A robot's lower arm is helped up by a spring balancer: a 50 mm bar pulls through two nested compression springs, and this piece passes the bar's pull to them. From its free face, with z toward the springs, the bar ends at z = 46 and has an M20 thread for a cap screw with a 30 × 20 mm head. The outer spring (wire 17, inside 137 mm) takes 9.9 kN at full stroke. The inner one takes 6.0 kN at 116 mm mean diameter, through a sleeve whose flange must stand 5 mm nearer the springs; the sleeve's end is bored 70.4 mm, 32 mm deep. The piece slides 309 mm in a greased plastic liner of 174 mm bore. At rest a closed end lies only 4 mm from the free face. Production is 400 a year.

Sixteen kilonewtons enter near the rim and leave through one screw in the middle, so this is a stepped disc, and turning makes all of it. C45 is ample.

The flange is 173.4 mm across, 0.6 mm less than the liner, and 14 mm thick. Its 1 mm chamfers keep it from scraping the plastic. A 136 mm step, 5 mm high, centres the outer spring and lifts the inner spring's sleeve by the height asked for. A 70 mm boss then enters the sleeve.

The highest bending is where disc meets boss. There both springs give about 2,520 N mm per mm of circumference on 19 mm of thickness, or 42 MPa.

The screw head must not stand out, since only 4 mm is free at rest. It sits in a 33 mm pocket, 21 mm deep. At the other end a recess of 50.2 mm, 4 mm deep, centres the bar, so the screw carries pull only.

CAD program (CadQuery, mm):

```python
"""Spring seat."""

import cadquery as cq

LEAD_IN = 1
CLEAR = {3: 3.4, 4: 4.5, 5: 5.5, 6: 6.6, 8: 9, 10: 11, 12: 13.5, 16: 17.5, 20: 22, 24: 26}
BALANCER_D = 190
BALANCER_WALL = 5
BAR_D = 50
SEAT_T = 14
SEAT_L = 46
SEAT_BOSS = 70
LINER_T = 3
OUTER_PILOT = (136, 5)

BALANCER_BORE = BALANCER_D - 2 * BALANCER_WALL
LINER_BORE = BALANCER_BORE - 2 * LINER_T

seat = (
    cq.Workplane("XY")
    .circle((LINER_BORE - 0.6) / 2)
    .extrude(SEAT_T)
    .faces(">Z").edges().chamfer(LEAD_IN)
    .faces(">Z").workplane()
    .circle(OUTER_PILOT[0] / 2)
    .extrude(OUTER_PILOT[1])
    .faces(">Z").edges().chamfer(LEAD_IN)
    .faces(">Z").workplane()
    .circle(SEAT_BOSS / 2)
    .extrude(SEAT_L + 4 - SEAT_T - OUTER_PILOT[1])
)

seat = (
    seat
    .faces(">Z").workplane()
    .cboreHole(CLEAR[20], BAR_D + 0.2, 4)
    .faces("<Z").workplane()
    .hole(33, 21)
    .faces("<Z or >Z").edges().chamfer(LEAD_IN)
)

result = seat
```
